This link carries a robot's wrist; take the wrist centre as zero, x toward the elbow and y along the wrist axis. It bolts to a turning flange at x 203 (pilot 76 × 3, six M4 on 95, a 4 mm dowel), while the wrist, 72 wide and sweeping a radius of 74 on the elbow's side, swings between a reducer seated at y −56 (flange 79, body 63, eight M4 on 71) and a 65 × 7 bearing at y 40.5 to 47.5. A 40 mm square motor, 100 long, lies across at x 108, its plate at y −54 on M4 at x 76 and 138, z ±24, belted to the reducer on the outside. Cables run from the flange's centre to the bearing's outer side, and covers close both sides at y ±62, drawn in to ±47 behind x 182. In the cheek on the bearing's side an M5 screw holds the cable clip at x 138, z 15, and an M4 the earth lead at x 138, z −19. To set the zeros, a 4 mm pin passes that cheek at x −44 into the wrist, and a blade drops into a pair of notches across the rear joint, from y −57 outward. The tool brings 180 N, 98 from the wrist axis; 300 a year, in spray.

The link has to be a fork in front, a round flange behind and hollow in between for motor and cables. I cast that in A356 round one core, parted at mid-height, and machine the seats.

The two cheeks are 88 high with round ends of 100. Their inner faces are 37.5 from the middle, which leaves 1.5 beside the wrist. Pockets open outward in both: one for the motor and its plate, the other for the cables. The belt runs outside the first, under the cover. The bridge between them starts at x 80, 6 clear of the wrist's sweep, and its wall is 4.5.

At the rear a ring 14 thick takes the flange's screws. The bending there is 180 × (0.203 + 0.098) = 54 N m, light for a section 119 across.

Both wrist seats are bored in line. The bearing's bore is plain, without a shoulder, so the bearing can find its place along the axis and be bonded there. Pads inside carry the motor plate, the cable clip and the earth screw.

CAD program (CadQuery, mm):

```python
"""Forearm."""

import math
import cadquery as cq

FOREARM_LENGTH = 350  # the elbow's axis to the wrist centre, along x
DRAFT = 1  # degrees, on castings
STOCK = 2.5  # left on cast faces that are machined
WALL = 5  # of castings
LEAD_IN = 0.5  # chamfer of seats and spigots
PRINT = 30  # how far a core stands out of its casting
PITCH = {3: 0.5, 4: 0.7}
TAP_DRILL = {3: 2.5, 4: 3.3}
DRILL_POINT = 140
RUN_OUT = 2.5  # pitches of drilled hole under a blind thread
REAM_STOCK, REAM_RUN_OUT = 0.2, 0.8  # a reamed hole is drilled so much smaller, and so much deeper
MARK_WIDTH, MARK_DEPTH, MARK_LENGTH = 3, 2, 12  # zero notches: a blade drops into the pair across a joint when the axis stands at its zero


def side(y, way=1, x=0):
    return cq.Plane((x, y, 0), (1, 0, 0), (0, way, 0))


def end(x):
    return cq.Plane((x, 0, 0), (0, 1, 0), (1, 0, 0))


def polar(r, angle):
    return r * math.cos(math.radians(angle)), r * math.sin(math.radians(angle))


def circle_of(pcd, count, first=0):
    return [polar(pcd / 2, first + 360 * k / count) for k in range(count)]


def both_y(*points):
    return [(x, way * y) for x, y in points for way in (1, -1)]


def slope(angle):
    return math.tan(math.radians(angle))


def rod(d, a, b, on, at=((0, 0),)):
    """Rounds from a to b along the plane's normal."""
    return cq.Workplane(on).workplane(offset=a).pushPoints(at).circle(d / 2).extrude(b - a)


def block(x, y, z):
    """A box between the pairs of limits x, y and z."""
    return cq.Workplane(origin=(min(x), min(y), min(z))).box(*(abs(b - a) for a, b in (x, y, z)), centered=False)


def spin(points, on):
    """Revolves (radius, height) points about the plane's normal."""
    return cq.Workplane(cq.Plane(on.origin, on.xDir, on.yDir * -1)).polyline(points).close().revolve(360, (0, 0, 0), (0, 1, 0))


def bore(body, *seats):
    """Machined bores with a flat floor and a lead-in, each a plane, a diameter and a depth."""
    for on, d, depth in seats:
        body = body.cut(spin([(0, 0), (d / 2 + LEAD_IN, 0), (d / 2, -LEAD_IN), (d / 2, -depth), (0, -depth)], on))
    return body


def drill(body, *patterns):
    """Patterns of holes that enter at the plane `on`, whose normal points out of the metal.

    The kind is tap, tap through, ream or ream through; the size is the screw's, or the diameter of a reamed hole.
    """
    for on, at, kind, size, depth in patterns:
        r = size / 2
        if kind in ("tap", "ream"):
            core, floor = (TAP_DRILL[size] / 2, depth + RUN_OUT * PITCH[size]) if kind == "tap" else (r - REAM_STOCK / 2, depth + REAM_RUN_OUT)
            wall = [(r, 0), (r, -depth), (core, -depth), (core, -floor), (0, -floor - core / slope(DRILL_POINT / 2))]
        else:
            wall = [(r, 0), (r, -depth), (0, -depth)]
        tool = spin([(0, 0), *wall], cq.Plane.XY()).val()
        body = body.cut(cq.Workplane(on).pushPoints(at).eachpoint(lambda place: tool.moved(place), True))
    return body


J5_UNIT_PCD, J5_UNIT_SCREWS, J5_UNIT_BODY = 71, 8, 63
JOINT_GAP = 3
SMALL_CLIP_REACH, SMALL_CLIP_SCREW = 15, 5
SLOT_TRAVEL = 3
J4_FLANGE_PCD = 95
J4_SPIGOT_D = 76
FOREARM_SCREW_AT, FOREARM_DOWEL_AT = circle_of(J4_FLANGE_PCD, 6), [polar(J4_FLANGE_PCD / 2, 30)]
COLLAR_FRONT = -144
ZERO_PAD = 16, 61.5  # a pad with its mate on the elbow housing: half its height, and how far out
J4_MARK_R = 57
CHEEK_D, CHEEK_HALF, CHEEK_INNER, CHEEK_OUTER = 100, 44, 37.5, 62
TAPER_X, TAPER_Y = (133, 182), 47  # the cheeks' outer faces draw in toward the collar
FOREARM_DISC_X, FOREARM_DISC_D = 195, 119
FOREARM_BACK = FOREARM_LENGTH + COLLAR_FRONT - JOINT_GAP
BRIDGE_FRONT, BRIDGE_NOSE, BRIDGE_KNEE_X, BRIDGE_HALF, BRIDGE_CROWN = 80, 30, 115, 43, 18  # the body between the cheeks
SPINE = [(BRIDGE_KNEE_X + 0.5, 43.6, (32, 43.2), (35, 41)), (188, 59, (17, 57), (32, 45)), (196, 58, (15, 55.5), (31, 46))]  # its roof: x, ridge, eaves and foot
FOREARM_WALL, FOREARM_RING, POCKET_END, POCKET_D = 4.5, 14, 176, 72
J5_SEAT_Y = -56
J5_WELL_D = 81
BEARING_WELL_D = 76
J5_PLATE_Y = -54
J5_PLATE_X = (68, 146)
J5_PLATE_HALF = 31
J5_PLATE_AT = both_y((76, 24), (138, 24))
WRIST_BEARING = (50, 65, 7)
BEARING_BOSS_Y = 50
BEARING_PLAY = 0.03
CHEEK_PAD_X, CHEEK_PAD_Y, CHEEK_PAD_Z, CHEEK_EARTH_Z = (129, 147), (43, 54), 9, 19  # two pads in the far cheek carry the harness clip and the earth screw
CHEEK_CLIP_X = sum(CHEEK_PAD_X) / 2
J5_ZERO_PIN = 4, -44  # with the tool square to the forearm, a pin passes the far cheek here into the wrist
COVER_SCREW_AT, COVER_TAIL_AT = both_y(polar(45, 135), (60, 38.5), (125, 38.5)), both_y((188, 38.5))
COVER_FIXINGS = (CHEEK_OUTER, COVER_SCREW_AT), (TAPER_Y, COVER_TAIL_AT)
FOREARM_J4_SEAT = end(FOREARM_BACK), J4_SPIGOT_D, FOREARM_RING
FOREARM_J4_HOLES = [(end(FOREARM_BACK), [(y, x) for x, y in FOREARM_SCREW_AT], "tap", 4, 7.5),
                    (end(FOREARM_BACK), [(-y, -x) for x, y in FOREARM_DOWEL_AT], "ream", 4, 6)]
FOREARM_J5_SEATS = [(side(-CHEEK_OUTER, -1), J5_WELL_D, CHEEK_OUTER + J5_SEAT_Y),
                    (side(J5_SEAT_Y, -1), J5_UNIT_BODY, -J5_SEAT_Y - CHEEK_INNER + 1)]
FOREARM_J5_HOLES = [(side(J5_SEAT_Y, -1), circle_of(J5_UNIT_PCD, J5_UNIT_SCREWS, 180 / J5_UNIT_SCREWS), "tap", 4, 10.5),
                    (side(J5_PLATE_Y, -1), J5_PLATE_AT, "tap", 4, 7.5)]
FOREARM_BEARING_SEATS = [(side(CHEEK_OUTER), BEARING_WELL_D, CHEEK_OUTER - BEARING_BOSS_Y),
                         (side(BEARING_BOSS_Y), WRIST_BEARING[1] + BEARING_PLAY, BEARING_BOSS_Y - CHEEK_INNER + 1)]
FOREARM_PAD_HOLES = [(side(CHEEK_PAD_Y[1]), [(CHEEK_CLIP_X, y)], "tap through", size, CHEEK_PAD_Y[1] - CHEEK_PAD_Y[0])
                     for y, size in ((-SMALL_CLIP_REACH, SMALL_CLIP_SCREW), (CHEEK_EARTH_Z, 4))]
FOREARM_COVER_HOLES = [(side(way * y, way), at, "tap", 3, 6.5) for way in (-1, 1) for y, at in COVER_FIXINGS]
FOREARM_ZERO_HOLE = side(CHEEK_OUTER), [(J5_ZERO_PIN[1], 0)], "ream through", J5_ZERO_PIN[0], CHEEK_OUTER - CHEEK_INNER + 1


def keyhole(r, half, length, corner=8):
    """A cheek's outline: round at the wrist, straight behind it."""
    x = math.sqrt((r + corner) ** 2 - (half + corner) ** 2)  # the corner's centre
    touch_x, touch_z = x * r / (r + corner), (half + corner) * r / (r + corner)
    return (
        cq.Workplane("XZ", origin=(0, CHEEK_D, 0))
        .moveTo(length, -half)
        .lineTo(length, half)
        .lineTo(x, half)
        .tangentArcPoint((touch_x, touch_z), relative=False)
        .threePointArc((-r, 0), (touch_x, -touch_z))
        .tangentArcPoint((x, -half), relative=False)
        .close()
        .extrude(2 * CHEEK_D)
    )


def seam(out=0):
    """The line between cheek and cover, seen from above."""
    return [(-CHEEK_D, CHEEK_OUTER + out), (TAPER_X[0], CHEEK_OUTER + out), (TAPER_X[1], TAPER_Y + out), (FOREARM_DISC_X, TAPER_Y + out)]


def beyond_seam(way):
    points = [(x, way * y) for x, y in [*seam(), (FOREARM_DISC_X, CHEEK_D), (-CHEEK_D, CHEEK_D)]]
    return cq.Workplane(origin=(0, 0, -CHEEK_D)).polyline(points).close().extrude(2 * CHEEK_D)


def bridge(inset, x):
    """Square behind the wrist and round at the collar."""
    wide, high, r = CHEEK_INNER + 3, BRIDGE_HALF - inset, FOREARM_DISC_D / 2 - 1.5 - 1.5 * inset
    square = cq.Wire.makePolygon(
        [cq.Vector(BRIDGE_KNEE_X, way * y, way * high) for way in (1, -1) for y in (wide, BRIDGE_CROWN, -BRIDGE_CROWN, -wide)], close=True)
    turns = (45, 80, 100, 135, 225, 260, 280, 315, 405)
    circle = cq.Wire.assembleEdges(
        [cq.Edge.makeThreePointArc(*[cq.Vector(x, *polar(r, t)) for t in (a, (a + b) / 2, b)]) for a, b in zip(turns, turns[1:])])
    return cq.Workplane(obj=cq.Solid.makeLoft([square, circle], True))


def nose(inset, half):
    front, knee = BRIDGE_FRONT + inset, BRIDGE_NOSE - inset
    upper = [(front + 0.3, knee - 1), (BRIDGE_KNEE_X, BRIDGE_HALF - inset)]
    return (
        cq.Workplane("XZ", origin=(0, half, 0))
        .polyline([(front - 0.3, 0), *upper, *[(x, -z) for x, z in upper[::-1]]])
        .close()
        .extrude(2 * half)
        .edges("|Y")
        .edges("<<X[-2]")
        .fillet(4)
    )


def spine(way):
    """The roofed rib on the bridge, which narrows toward the collar."""
    sections = [
        cq.Wire.makePolygon(
            [cq.Vector(x, y, way * z) for y, z in [(-foot[0], foot[1]), foot, eaves, (0, top), (-eaves[0], eaves[1])]], close=True)
        for x, top, eaves, foot in SPINE
    ]
    return cq.Workplane(obj=cq.Solid.makeLoft(sections, True))


def forearm_pad(back):
    """The pad at the rear that carries the zero notch; its mate stands on the elbow housing."""
    half, out = ZERO_PAD
    ring = spin([(TAPER_Y, FOREARM_DISC_X + 0.5), (FOREARM_DISC_D / 2 - 2, FOREARM_DISC_X + 0.5), (out, FOREARM_DISC_X + 2.5), (out, back), (TAPER_Y, back)], end(0))
    return ring.intersect(block((0, back + 1), (-out - 1, 0), (-half, half)))


def forearm_cheeks():
    outer = seam(STOCK + 0.5)
    plan = [*outer[:3], (FOREARM_DISC_X + 3, outer[3][1]), (FOREARM_DISC_X + 3, CHEEK_INNER), (-CHEEK_D, CHEEK_INNER)]
    return (
        cq.Workplane()
        .polyline([(x, -y) for x, y in plan])
        .close()
        .extrude(CHEEK_D / 2 + 1, taper=DRAFT)
        .mirror("XY", union=True)
        .intersect(keyhole(CHEEK_D / 2, CHEEK_HALF, FOREARM_BACK))
        .mirror("XZ", union=True)
    )


def forearm_skin():
    """The fork's outside, parted at z = 0."""
    back = FOREARM_BACK
    disc = spin([(0, FOREARM_DISC_X - 2), (TAPER_Y, FOREARM_DISC_X - 2), (FOREARM_DISC_D / 2 - 1, FOREARM_DISC_X + 0.2), (FOREARM_DISC_D / 2, FOREARM_DISC_X + 2),
                 (FOREARM_DISC_D / 2, back), (0, back)], end(0))
    return (
        bridge(0, FOREARM_DISC_X)
        .intersect(block((0, back), (-TAPER_Y - 1, TAPER_Y + 1), (-CHEEK_D, CHEEK_D)))
        .union(nose(0, CHEEK_INNER + 3))
        .union(forearm_cheeks())
        .union(disc)
        .union(spine(1))
        .union(spine(-1))
        .union(forearm_pad(back))
    )


def cheek_pocket(way):
    """The room in a cheek, with its core print; bosses stand in it for the screws."""
    half, floor = CHEEK_HALF - WALL, CHEEK_INNER + WALL + 0.5
    band = [(POCKET_END, 0), (POCKET_END - 4, half), (52, half), (44, 16), (25, 14), (24, 0)]
    boss = -J5_SEAT_Y if way < 0 else BEARING_BOSS_Y
    return (
        cq.Workplane(side(way * floor, way))
        .polyline(band + [(x, -z) for x, z in band[-2:0:-1]])
        .close()
        .extrude(CHEEK_OUTER + PRINT - floor)
        .edges("|Y and (>Z or <Z)")
        .fillet(6)
        .cut(rod(CHEEK_D - 16, 0, boss + STOCK, side(0, way)))
        .union(rod(POCKET_D, boss + STOCK, CHEEK_OUTER + PRINT, side(0, way)))
        .cut(rod(11, 0, CHEEK_OUTER + 2, side(0, way), COVER_SCREW_AT))
    )


def forearm_core():
    inner = TAPER_Y - FOREARM_WALL - 1
    core = (
        bridge(FOREARM_WALL, FOREARM_BACK - FOREARM_RING)
        .intersect(block((0, FOREARM_BACK), (-inner, inner), (-CHEEK_D, CHEEK_D)))
        .union(nose(FOREARM_WALL, CHEEK_INNER + 8))
        .union(block((BRIDGE_KNEE_X, POCKET_END + 1), (-CHEEK_INNER - 8, CHEEK_INNER + 8), (6 - BRIDGE_HALF, BRIDGE_HALF - 6)))
        .union(cheek_pocket(1))
        .union(cheek_pocket(-1))
    )
    for x, z in J5_PLATE_AT:  # pads of the motor plate
        core = core.cut(block((x - 7, x + 7), (J5_PLATE_Y - STOCK, -CHEEK_INNER - 3), (math.copysign(17, z), math.copysign(CHEEK_HALF, z))))
    for way in (1, -1):
        core = core.cut(block(CHEEK_PAD_X, (CHEEK_PAD_Y[0], CHEEK_PAD_Y[1] + STOCK), (way * CHEEK_PAD_Z, way * CHEEK_HALF)))
    return (
        core
        .union(rod(J4_SPIGOT_D - 4, FOREARM_BACK - FOREARM_RING - 1, FOREARM_BACK + PRINT + 10, end(0)))
        .union(rod(J5_UNIT_BODY - 4, -CHEEK_OUTER, CHEEK_OUTER, side(0)))
    )


def j5_plate_recess():
    return (
        cq.Workplane(side(J5_PLATE_Y, -1, sum(J5_PLATE_X) / 2))
        .rect(J5_PLATE_X[1] - J5_PLATE_X[0] + 2 * SLOT_TRAVEL, 2 * J5_PLATE_HALF + 2)
        .extrude(10)
        .edges("|Y")
        .fillet(6.5)
    )


def cheek_pad_recess():
    return (
        cq.Workplane(side(CHEEK_PAD_Y[1], 1, CHEEK_CLIP_X))
        .rect(CHEEK_PAD_X[1] - CHEEK_PAD_X[0] + 10, 2 * CHEEK_EARTH_Z + 16)
        .extrude(10)
        .edges("|Y")
        .fillet(6.5)
    )


fork = (
    forearm_skin()
    .cut(forearm_core())
    .cut(beyond_seam(1))
    .cut(beyond_seam(-1))
    .cut(j5_plate_recess())
    .cut(cheek_pad_recess())
)
fork = bore(fork, FOREARM_J4_SEAT, *FOREARM_J5_SEATS, *FOREARM_BEARING_SEATS)
fork = drill(fork, *FOREARM_J4_HOLES, *FOREARM_J5_HOLES, *FOREARM_COVER_HOLES, *FOREARM_PAD_HOLES, FOREARM_ZERO_HOLE)
notch = (
    cq.Workplane(end(FOREARM_BACK))
    .pushPoints([(-J4_MARK_R - MARK_LENGTH / 2, 0)])
    .slot2D(MARK_LENGTH, MARK_WIDTH)
    .extrude(-MARK_DEPTH)
)

result = fork.cut(notch)
```
